A portable compressor of 6.4 kg runs lying on its back, and this half of its case carries it there on four rubber feet, 20 mm across and 16 high. It closes against a front half of the same outline, 470 mm long and 364 high. Measure x from the left end of the body, which the grip passes by 1 mm, y up from the ribs under it and z forward from the joint. The front half has a lip 1.3 mm thick and 2.5 high, set 1.7 in from the outside. Its screw bosses, for 4.2 x 16 tapping screws, end at z = 32 on (22, 170), (62, 21), (296, 20), (440, 20) and (425, 292), and at z = 0 on (14, 280), (112, 347) and (350, 331). Its inner partition stops short between y = 126 and 276, where two 16 mm rubber guards pass at z = 46, y = 150 and 252; the opening must be closed round them. The pump's crank and the motor stand upright at z = 0, on x = 197 and 135.25. The guides for their cooling air need openings on these axes: 56 mm for the pump's fan at y = 33, 50 for the motor's fan at y = 220.5, and 86 at y = 166, where both halves hold the motor by a rubber ring 86.6 across. The guide at y = 103 must clear the crankcase, which reaches back to z = -46. Soft pads 1.5 mm thick are moulded onto the handle. Air must pass, but no 12 mm finger. The yearly need is 100,000.

Sixteen-millimetre screws can't cross a case this deep, so each screw sits at the bottom of a well. Five wells reach 32 mm past the joint to meet the front half's bosses; the other three end at the joint. Their floors are 3 mm thick, which leaves 13 mm of screw in the boss.

The shell is injection moulded in polypropylene, 3 mm thick, with wells and walls drafted along the pull. A rebate takes the front lip with 0.2 mm to spare at the side and 0.3 at its end.

A tongue on the partition reaches forward to z = 46 and closes the opening. Its half-round notches are cut for 15.4 mm, so they squeeze the 16 mm guards.

The feet sit in pockets at z = -63, 7 mm below the flat of the back, which keeps them from being pushed sideways. The back slopes away at two of them: the pocket at (62, 200) is only 2 to 4 mm deep, and the lower edge of the one at (120, 32) about 2. The feet stand 9 mm proud of the flat and leave the rear vents open to the air. The slots are at most 7.5 mm wide.

The model, in FreeCAD:

```python
"""Rear shell. It is drawn with z backward from the joint; the last line mirrors it, so that z runs forward."""

import FreeCAD as App
import Part
from FreeCAD import Vector
from math import atan2, cos, degrees, radians, tan

Z_AXIS = Vector(0, 0, 1)
XY = App.Placement()
XZ = App.Placement(Vector(), App.Rotation(Vector(1, 0, 0), 90))  # its normal points to -y
YZ = App.Placement(Vector(), App.Rotation(Vector(1, 1, 1), 120))


def outline(plane, z, corners, inset=0):
    """A polygon of corners (x, y) or (x, y, radius) at height z over a plane, with its sides moved in by inset."""
    if sum(a[0] * b[1] - a[1] * b[0] for a, b in zip(corners, corners[1:] + corners[:1])) < 0:
        corners = corners[::-1]
    stops = []
    for a, b, c in zip(corners[-1:] + corners, corners, corners[1:] + corners[:1]):
        u, v = [Vector(p[1] - q[1], q[0] - p[0], 0).normalize() for p, q in ((a, b), (b, c))]
        mitre = (u + v) * (1 / (1 + u.dot(v)))
        point = Vector(b[0], b[1], z) + mitre * inset
        turn = 1 if u.cross(v).z > 0 else -1
        radius = b[2] - turn * inset if len(b) == 3 else 0
        if radius > 0:
            centre = point + mitre * (turn * radius)
            stops.append([centre - w.normalize() * (turn * radius) for w in (u, u + v, v)])
        else:
            stops.append([point])
    stops = [[plane.multVec(p) for p in stop] for stop in stops]
    path = []
    for stop, following in zip(stops, stops[1:] + stops[:1]):
        if len(stop) == 3:
            path.append(Part.Arc(*stop).toShape())
        path.append(Part.LineSegment(stop[-1], following[0]).toShape())
    return Part.Wire(path)


def post(at, d, z0, z1, draft=0):
    """A round post, d across at z0, that narrows toward z1."""
    if not draft:
        return Part.makeCylinder(d / 2, z1 - z0, Vector(*at, z0))
    return Part.makeCone(d / 2, d / 2 - (z1 - z0) * tan(radians(draft)), z1 - z0, Vector(*at, z0))


def prism(corners, z0, z1, draft=0, inset=0, plane=XY):
    """An outline at z0, drawn out to z1 with draft."""
    base = outline(plane, z0, corners, inset)
    if not draft:
        return Part.Face(base).extrude(plane.Rotation.multVec(Vector(0, 0, z1 - z0)))
    end_inset = inset + abs(z1 - z0) * tan(radians(draft))
    end = outline(plane, z1, corners, end_inset)
    return Part.makeLoft([base, end], True, True)


def rect(x0, y0, x1, y1):
    return [(x0, y0), (x1, y0), (x1, y1), (x0, y1)]


def real_edges(part):
    return [edge for edge in part.Edges if not edge.Degenerated]


def midpoint(edge):
    return edge.valueAt(edge.getParameterByLength(edge.Length / 2))


def creases(part, angle):
    """The edges above z = 0 at which two faces meet at more than this angle."""
    faces = [(face, face.Edges) for face in part.Faces]
    found = []
    for edge in real_edges(part):
        middle = midpoint(edge)
        if middle.z <= 0.01:
            continue
        n = [face.normalAt(*face.Surface.parameter(middle)) for face, edges in faces if any(edge.isSame(e) for e in edges)]
        if len(n) == 2 and degrees(n[0].getAngle(n[1])) > angle:
            found.append(edge)
    return found


LENGTH, HALF, WALL, SLANT = 469, 70, 3, 15
CORNER_LEFT, CORNER_RIGHT, CHIN, CHIN_SLOPE = 43, 22, 32, 25
SKIDS = (75, 415)  # level ribs that it stands on
SIDE = [(-9, 0.4), (480, 0.4), (480, 268), (429, 338, 50), (340, 345), (340, 380), (-9, 380)]
DECK = [(-40, -40), (520, -40), (520, 359), (236, 290), (-40, 290)]
CROWN = [(-200, -5), (400, -5), (400, 10), (199, 64), (136, HALF), (-200, HALF)]  # across the slant
SHOULDER_AT, SHOULDER_SLOPE = (55, 257), 30
SHOULDER = [(-500, -5), (0.5, -5), (-3, 46, 60), (-34, 82), (-500, 82)]
POST = [(83, 250), (152, 250), (152, 283), (141, 303, 30), (159, 357), (140, 357)]
POST_FACE = [(150, -5), (320, -5), (320, 9), (200, 77), (150, 77)]
HANDLE_HALF, HANDLE_TOP, PAD_RISE, PAD_SINK = 18, 364, 1, 0.5
HANDLE = [(-1, 134), (434, 134), (434, 335, 14), (352, HANDLE_TOP, 300), (91, HANDLE_TOP, 16), (42, 333, 300), (-1, 299, 14)]
HANDLE_HOLE = [(28, 200, 18), (310, 200, 18), (310, 330, 16), (98, 330, 14), (28, 280, 18)]
SIDE_PAD = [(-20, 326), (40, 270), (103, 310), (103, 380), (-20, 380)]  # its zone
TOP_PAD = [(164, 322), (288, 322), (420, 361), (420, 380), (170, 380)]
LOUVRE_TOP, LOUVRE_PITCH, LOUVRES, SLOT, GROOVE = 127, 13.3, 9, 6.4, 1.6
LOUVRE_BLIND = [(9, 150), (31, 60), (31, 10), (160, 10), (150, 70), (75, 175), (48, 170), (114, 74), (80, 65), (18, 153)]
LOUVRE_RAMP = [(-12, 0.3), (-3, -1.4), (0.3, -1.4), (1.5, 0.3)]  # the bars run down into a gutter along their ends
GUTTER_BACK = [(-9, -2.7), (-4, -4.2), (2, -4.2), (4, -2.7)]  # keeps the wall whole behind it
LABEL = [(82, 149, 7), (139, 59, 7), (233, 83, 7), (173, 174, 7)]
PARTITION = [(280, -5), (280, 90), (240, 175), (257, 204), (296, 217), (296, 312)]  # shuts the storage room off from the mains and the drive
BODY_SCREWS, BOSS_TOP = [(22, 170), (62, 21), (296, 20), (440, 20), (425, 292)], 32
HANDLE_SCREWS = [(14, 280), (112, 347), (350, 331)]
FEET, FOOT_D, FOOT_SEAT = [(62, 200), (120, 32), (425, 48), (430, 255)], 20, 63
PILOT, BOSS = 3.3, 8.4  # for ST4.2 thread-forming screws
PUMP_X = 197
LINE_DEPTH = 46
GUARD_D = 16
CLAMPS = [(224, 150), (274, 252)]  # hose, cord
LIP, LIP_INSET = 2.5, 1.7
SPLIT = [(-20, -LIP), (126, -LIP), (132, LINE_DEPTH), (270, LINE_DEPTH), (276, -LIP), (400, -LIP), (400, 80), (-20, 80)]
PLENUM, LID, STATOR_WALL, FAN_WALL, DUCT_LEFT, DUCT_RIGHT = 33, 103, 166, 220.5, 86, 188.5
GUIDES = [[(149, -5), (133, PLENUM), (280, PLENUM)], [(100, LID), (274, LID)], [(-5, 335), (61, FAN_WALL), (DUCT_RIGHT, FAN_WALL)],
          [(DUCT_LEFT, FAN_WALL), (DUCT_LEFT, STATOR_WALL), (DUCT_RIGHT, STATOR_WALL), (DUCT_RIGHT, 370)]]
PUMP_EYE, MOTOR_EYE, CRADLE = 56, 50, 86
REAR_TRAY = [(90, -9), (256, -9), (198, 49), (90, 49)]
ROOT_RELIEF = [(20, 240), (27, 233), (36, 241.5), (29.5, 243.5), (24.6, 249)]  # evens the wall at the small grip's root
CENTRES = 61.75


def across(corners, inset, angle=0, at=(0, 0)):
    """A section (up, outward), drawn out along the case at an angle."""
    plane = App.Placement(Vector(*at, 0), App.Rotation(Z_AXIS, angle)) * YZ
    return prism(corners, -600, 600, inset=inset, plane=plane)


def body(inset):
    """The half body, or what lies `inset` under its skin."""
    lean, knee = HALF * tan(radians(2)), -CHIN - inset * tan(radians(CHIN_SLOPE / 2))
    plan = [(-lean, -HALF), (LENGTH + lean, -HALF), (LENGTH - lean, HALF, CORNER_RIGHT), (lean, HALF, CORNER_LEFT)]
    return (
        prism(plan, knee, -400, 0, inset, XZ)
        .fuse(prism(plan, knee, 1, CHIN_SLOPE, inset, XZ))
        .common(prism(SIDE, 0, HALF + 5, 2, inset))
        .common(prism(DECK, 0, HALF + 5, 7, inset))
        .common(across(CROWN, inset, SLANT))
        .common(across(SHOULDER, inset, SHOULDER_SLOPE, SHOULDER_AT))
    )


def pillar(inset):
    """The post between the two grips."""
    part = prism(POST, 0, HALF, 4, inset)
    for section in (CROWN, POST_FACE):
        part = part.common(across(section, inset, SLANT))
    return part


def top_face(part):
    return max(part.Faces, key=lambda face: face.CenterOfMass.z)


def handle(inset):
    part = prism(HANDLE, 0, HANDLE_HALF - inset, 3, inset)
    part = part.cut(prism(HANDLE_HOLE, 0, HANDLE_HALF + 2, -3, -inset))
    part = part.makeFillet(8 - inset, top_face(part).OuterWire.Edges)
    top = top_face(part)
    inner = [wire for wire in top.Wires if not wire.isSame(top.OuterWire)]
    return part.makeFillet(11 - inset, inner[0].Edges)


def slot(a, b, width, z0):
    """A cutter from a to b, `width` wide at the face and narrower toward the seam."""
    way = Vector(*b, 0) - Vector(*a, 0)
    plane = App.Placement(Vector(*a, 0), App.Rotation(Z_AXIS, degrees(atan2(way.y, way.x))))
    return prism(rect(0, -width / 2, way.Length, width / 2), HALF + 2, z0, 0.7, plane=plane)


def on_slant(x, v):
    return x, v / cos(radians(SLANT)) + x * tan(radians(SLANT))


def louvre_end(row):
    return on_slant(70 + 8.1 * row, LOUVRE_TOP - LOUVRE_PITCH * row)


def gutter(section):
    """A section (across, outward), drawn along the ends of eight louvres."""
    run = Vector(*louvre_end(7), 0) - Vector(*louvre_end(0), 0)
    turn = App.Rotation(Z_AXIS, degrees(atan2(run.y, run.x)) + 90)
    plane = App.Placement(Vector(*louvre_end(0), HALF), turn) * XZ
    return prism(section, -3, run.Length + 3, plane=plane)


def hull(inset):
    return body(inset).fuse(pillar(inset)).removeSplitter().fuse(handle(inset)).removeSplitter()


def seam(inset, depth):
    """The hull's section at the seam, drawn out by depth."""
    face = min(hull(inset).Faces, key=lambda f: f.CenterOfMass.z)
    return face.extrude(Vector(0, 0, depth))


def soft_pad(zone):
    """A soft skin, moulded over the handle."""
    return handle(-PAD_RISE).common(prism(zone, 0, HALF, 2)).cut(handle(PAD_SINK))


def half_case():
    """What both shells share outside: body, handle, seats of the pads, louvres and vents."""
    case = body(0)
    case = case.makeFillet(5, creases(case, 35))

    grip = handle(0)
    old_edges = Part.makeCompound(real_edges(case) + real_edges(grip))

    def is_root(edge):
        middle = midpoint(edge)
        if middle.z <= 0.01 or middle.y <= 223:
            return False
        return old_edges.distToShape(Part.Vertex(middle))[0] > 0.001

    case = case.fuse(grip).removeSplitter()
    case = case.makeFillet(6, [edge for edge in real_edges(case) if is_root(edge)])

    column = pillar(0)
    corners = [e for e in creases(column, 60) if 252 < midpoint(e).y < 355]
    case = case.fuse(column.makeFillet(3, corners)).removeSplitter()
    case = case.cut([soft_pad(zone) for zone in (SIDE_PAD, TOP_PAD)])

    rows = [LOUVRE_TOP - LOUVRE_PITCH * k for k in range(LOUVRES)]
    groove_floor = body(GROOVE)
    blind = groove_floor.common(prism(LOUVRE_BLIND, 0, HALF))
    louvres = [slot(on_slant(-15, v), louvre_end(k), SLOT, 9) for k, v in enumerate(rows)]
    case = case.cut([louvre.cut(blind) for louvre in louvres])
    case = case.cut(gutter(LOUVRE_RAMP))
    ribs = [slot(on_slant(LENGTH - 20, v - 2), on_slant(LENGTH + 9, v - 2), SLOT, 9) for v in rows[:8]]
    ribs += [slot((182 + 13 * k, 278), (182 + 13 * k, 300), SLOT, 9) for k in range(4)]
    case = case.cut([rib.cut(groove_floor) for rib in ribs])

    case = case.cut([slot((157 + LOUVRE_PITCH * k, -5), (143 + LOUVRE_PITCH * k, 29), SLOT, 12) for k in range(9)])
    case = case.cut([slot((110 + 11.2 * k, 252.5 + 1.5 * k), (106 + 11.2 * k, 282), 6, 42) for k in range(6)])
    vents = Part.makeCompound([slot((u, -7), (u, 6), 7.5, 14) for u in (0, 19, 38)])
    vents.Placement = App.Placement(Vector(*SHOULDER_AT, 0), App.Rotation(Z_AXIS, SHOULDER_SLOPE))
    case = case.cut(vents.Solids)
    case = case.fuse([prism([(x - 1, 0), (x + 1, 0), (x + 4, 3), (x - 4, 3)], 0, 52) for x in SKIDS]).removeSplitter()
    return case.cut(prism(LABEL, HALF - 0.6, HALF + 1))


def wall(path, root, edge):
    """A drafted wall along a path, from the face down to its edge."""
    normals = [Vector(a[1] - b[1], b[0] - a[0], 0).normalize() for a, b in zip(path, path[1:])]
    mitres = [(u + v) * (root / 2 / (1 + u.dot(v))) for u, v in zip(normals[:1] + normals, normals + normals[-1:])]
    left, right = ([(x + side * m.x, y + side * m.y) for (x, y), m in zip(path, mitres)] for side in (1, -1))
    return prism(left + right[::-1], HALF, edge, 0.5)


def passages(side):
    bores = []
    for x, y in CLAMPS:
        bore = Part.makeCylinder((GUARD_D - 0.6) / 2, 40)
        bore.Placement = App.Placement(Vector(x, y, side * LINE_DEPTH), YZ.Rotation)
        bores.append(bore)
    return bores


def rear_partition():
    return wall(PARTITION, 3.4, -LINE_DEPTH).cut(across(SPLIT, -0.3).mirror(Vector(), Z_AXIS)).cut(passages(-1))


def air_guides(edge, tray):
    motor_x = PUMP_X - CENTRES
    walls = [wall(path, 2.8, edge) for path in GUIDES]
    guides = walls[0].fuse(walls[1:]).removeSplitter()
    for x, y, d in ((PUMP_X, PLENUM, PUMP_EYE), (motor_x, STATOR_WALL, CRADLE), (motor_x, FAN_WALL, MOTOR_EYE)):
        guides = guides.cut(Part.makeCylinder(d / 2, 10, Vector(x, y + 5, 0), Vector(0, -1, 0)))
    return guides.cut(prism(tray, -LID - 5, -LID + 5, plane=XZ))


def wells():
    """Where each case screw's well stands in the rear shell, and the level of its floor's far side"""
    return [(at, -BOSS_TOP) for at in BODY_SCREWS] + [(at, 0) for at in HANDLE_SCREWS]


def well_bores():
    return [post(at, 9, z + WALL, HALF + 1, -0.6).fuse(post(at, 4.6, z, z + WALL)) for at, z in wells()]


def rear_outside():
    partition = rear_partition().common(prism(rect(0, 0, LENGTH, HANDLE_TOP), -HALF, 1))
    bosses = [post(at, 13, -BOSS_TOP, 0, -0.6) for at in BODY_SCREWS]
    feet = [post(at, FOOT_D + 0.4, FOOT_SEAT, HALF + 1, -1).fuse(post(at, PILOT, 50, FOOT_SEAT)) for at in FEET]
    return half_case().fuse([partition] + bosses).removeSplitter().cut(well_bores()).cut(feet)


def rear_room():
    room = hull(WALL).fuse([seam(LIP_INSET - 0.2, LIP + 0.3), prism(ROOT_RELIEF, 0, 13, 1)]).removeSplitter()
    room = room.cut([rear_partition(), air_guides(LIP + 0.3, REAR_TRAY), gutter(GUTTER_BACK)])
    room = room.cut([post(at, 13, z, HALF, -0.6) for at, z in wells()])
    feet = [post(at, FOOT_D + 5, FOOT_SEAT - 2.5, HALF, -1).fuse(post(at, BOSS, 50.5, FOOT_SEAT, -0.5)) for at in FEET]
    return room.cut(feet)


result = rear_outside().cut(rear_room()).removeSplitter().mirror(Vector(), Z_AXIS)
Part.show(result)
```
